A silver show engine with exhaust pipes sits behind the cabin of a toy buggy. It rests on two straps 6.4 mm wide and 2 mm thick, whose tops lie at z 190 above the ground. 2.6 x 8 screws come up through them on the middle line at x 31 and 45, x running to the tail. The pipes should lead from the engine down to the rear deck, whose top is at z 155.8, and seem to end there. Rack rails 3.8 mm thick run at 27.5 mm each side of the middle as far as x 54, at z 189. Cage bars stand about 31 mm out, and the wing's foot begins at x 94. The car may be no taller than 220 mm. Nothing loads the engine but handling. 50,000 a year are made.

Engine and pipes are one ABS moulding, painted silver, so no pipes have to be glued on. The block is a hollow faceted shell that reaches z 199. The raised pieces on its top are cored from below too, which leaves about 1.6 mm over each core. Left solid, they would be up to 4.6 mm thick against walls of under 2 mm, and would sink where it shows most. Two bosses, 5.2 mm across, stand inside it on the straps, with 6 mm of screw in each. They run up to the cored ceiling and into the end walls of the middle piece. The plastic beside them is still up to about 2.6 mm thick, so a faint sink may show there.

Four pipes, 4.2 mm thick, leave the block in pairs. They swing out behind the rails' ends, turn down and stop 0.9 mm above the deck. The deck can flex without pushing on them, and the gap hardly shows.

Each pair runs 5.3 mm apart, so 1.1 mm of air would lie between the pipes. A web fills it on the way down and makes the two act as one deeper section against a push from the side. Against a push from ahead or behind, they are still only 4.2 mm deep. The mould parts along the middle of the pipes. Grooves round them suggest clamps. The free lower ends remain the part most likely to break in handling.

The part in CadQuery (millimetres):

```python
"""Dummy engine."""

from math import atan2, radians, tan
import cadquery as cq

SKIN = 1.6
RIB_DRAFT = 0.6
PILOT_D = 2.1
SCREW_D = 2.6
SLIM_BOSS_D = 2 * SCREW_D
SIDES = (-1, 1)
UP = (0, 0, 1)
DOWN = (0, 0, -1)
ENGINE_Z, ENGINE_SCREWS = 190, (31, 45)
PIPE_PATH, PIPE_Y, PIPE_D, PIPE_PITCH, PIPE_BEND = [(61, 192.3), (74, 192.3), (84, 178), (87.4, 157)], 25.4, 4.2, 5.3, 4.6
PIPE_RINGS, PIPE_RING_PITCH = 4, 1.7  # on each pipe, ahead of its bend


def boss(at, way, d, length, draft=RIB_DRAFT):
    """A round boss from its root; d holds at its tip."""
    root = d / 2 + length * tan(radians(draft))
    return cq.Workplane(obj=cq.Solid.makeCone(root, d / 2, length, cq.Vector(*at), cq.Vector(*way)))


def pilot(at, depth, d=PILOT_D, draft=RIB_DRAFT):
    """A hole with a lead-in, for a tapping screw, a peg or a knurl."""
    profile = [(0, 0), (d / 2 + 0.35, 0), (d / 2, 0.5), (d / 2 - depth * tan(radians(draft)), depth), (0, depth)]
    return cq.Workplane("XZ", origin=at).polyline(profile).close().revolve(360, (0, 0), (0, 1))


def rounded(points, bend):
    """A path along points, with bends of that radius."""
    points = [cq.Vector(*p) for p in points]
    edges, start = [], points[0]
    for before, corner, after in zip(points, points[1:], points[2:]):
        back, ahead = (before - corner).normalized(), (after - corner).normalized()
        half = back.getAngle(ahead) / 2
        reach = bend / tan(half)
        middle = (reach**2 + bend**2) ** 0.5 - bend
        first, last = corner + back * reach, corner + ahead * reach
        edges.append(cq.Edge.makeLine(start, first))
        edges.append(cq.Edge.makeThreePointArc(first, corner + (back + ahead).normalized() * middle, last))
        start = last
    edges.append(cq.Edge.makeLine(start, points[-1]))
    return cq.Wire.assembleEdges(edges)


def tube(points, d, bend):
    """A round bar along points, with bends of that radius; it sets out along x."""
    return cq.Workplane("YZ", origin=points[0]).circle(d / 2).sweep(rounded(points, bend))


def hull(points):
    """The convex solid around points."""
    points = [cq.Vector(*p) for p in points]
    sides = {}
    for a in points:
        for b in points:
            for c in points:
                normal = (b - a).cross(c - a)
                if normal.Length < 1e-6:
                    continue
                normal = normal.normalized()
                heights = [(p - a).dot(normal) for p in points]
                if max(heights) < 1e-6:
                    sides[tuple(i for i, h in enumerate(heights) if h > -1e-6)] = normal
    faces = []
    for corners, normal in sides.items():
        ring = [points[i] for i in corners]
        centre = sum(ring, cq.Vector(0, 0, 0)) * (1 / len(ring))
        u = ring[0] - centre
        v = normal.cross(u)
        ring.sort(key=lambda p: atan2((p - centre).dot(v), (p - centre).dot(u)))
        faces.append(cq.Face.makeFromWires(cq.Wire.makePolygon(ring, close=True)))
    return cq.Workplane(obj=cq.Solid.makeSolid(cq.Shell.makeShell(faces)))


def crystal(half):
    """A faceted solid from its corners at +y and their mirror images."""
    return hull([(x, side * y, z) for x, y, z in half for side in SIDES])


z, (pipe_x, pipe_z) = ENGINE_Z, PIPE_PATH[0]

# the hollow, which rises into the raised pieces and leaves the bosses standing
room = crystal([(24.6, 9.4, z), (26.8, 8.2, 194.6), (31.6, 12.6, 195), (30, 14.8, z), (49.4, 13.6, 193.4), (49.5, 15.8, z)])
room = room.union(crystal([(28.8, 5.9, 194), (30.5, 5, 197.4), (38, 5, 197.4), (46, 4.2, 195.9), (47.4, 5, 193)]))
for side in SIDES:
    room = room.union(hull([(x, side * y, h) for x, h, near, far in ((33.8, 194, 10, 11.6), (44.2, 193, 10, 11.6), (34.4, 196.3, 10.3, 11.3), (43.6, 195.5, 10.3, 11.3)) for y in (near, far)]))
for x in ENGINE_SCREWS:
    room = room.cut(boss((x, 0, 199), DOWN, SLIM_BOSS_D, 199 - z))

part = crystal([(22.6, 10.5, z), (25.6, 9, 196.2), (31, 14, 196.6), (29, 16.5, z), (51, 15, 194.8), (51.1, 17.5, z)])
part = part.union(crystal([(27.5, 7.5, 195), (29.5, 6.2, 199), (38, 6.4, 199), (47, 5, 197.4), (49.5, 6.5, 194)]))
for side in SIDES:
    part = part.union(hull([(x, side * y, h) for x, y, h in ((32, 8.6, 195), (32, 13, 195), (46, 8.6, 194), (46, 13.4, 194), (33.4, 9.4, 198), (33.4, 12, 198), (44.6, 9.4, 197), (44.6, 12.2, 197))]))
    for k, spread in enumerate(SIDES):
        y = side * (PIPE_Y + spread * PIPE_PITCH / 2)
        root, early = side * (7.4 + PIPE_PITCH * k), 2.5 * k
        knee, elbow = (57 - early, root, pipe_z), (pipe_x + 6.5 - early, y, pipe_z)
        pipe = tube([(48, root, pipe_z), knee, elbow, *[(x, y, h) for x, h in PIPE_PATH[1:]]], PIPE_D, PIPE_BEND)
        along = cq.Vector(*knee) - cq.Vector(*elbow)
        ring_plane = cq.Plane(origin=elbow, xDir=UP, normal=cq.Vector(*UP).cross(along))
        for s in [3.2 + n * PIPE_RING_PITCH for n in range(PIPE_RINGS)]:
            groove = [(PIPE_D / 2 - 0.3, s), (PIPE_D / 2 + 0.1, s - 0.5), (PIPE_D / 2 + 0.1, s + 0.5)]
            pipe = pipe.cut(cq.Workplane(ring_plane).polyline(groove).close().revolve(360, (0, 0), (0, 1)))
        part = part.union(pipe)
    web = [(x, side * PIPE_Y, h) for x, h in [(pipe_x + 9, pipe_z), *PIPE_PATH[1:]]]
    part = part.union(cq.Workplane("YZ", origin=web[0]).rect(2 * 1.2, SKIN).sweep(rounded(web, PIPE_BEND)))
part = part.cut(room)
for x, depth in zip(ENGINE_SCREWS, (7.4, 6.6)):  # the front one is deeper, as the top is higher there
    part = part.cut(pilot((x, 0, z), depth))

result = part
```
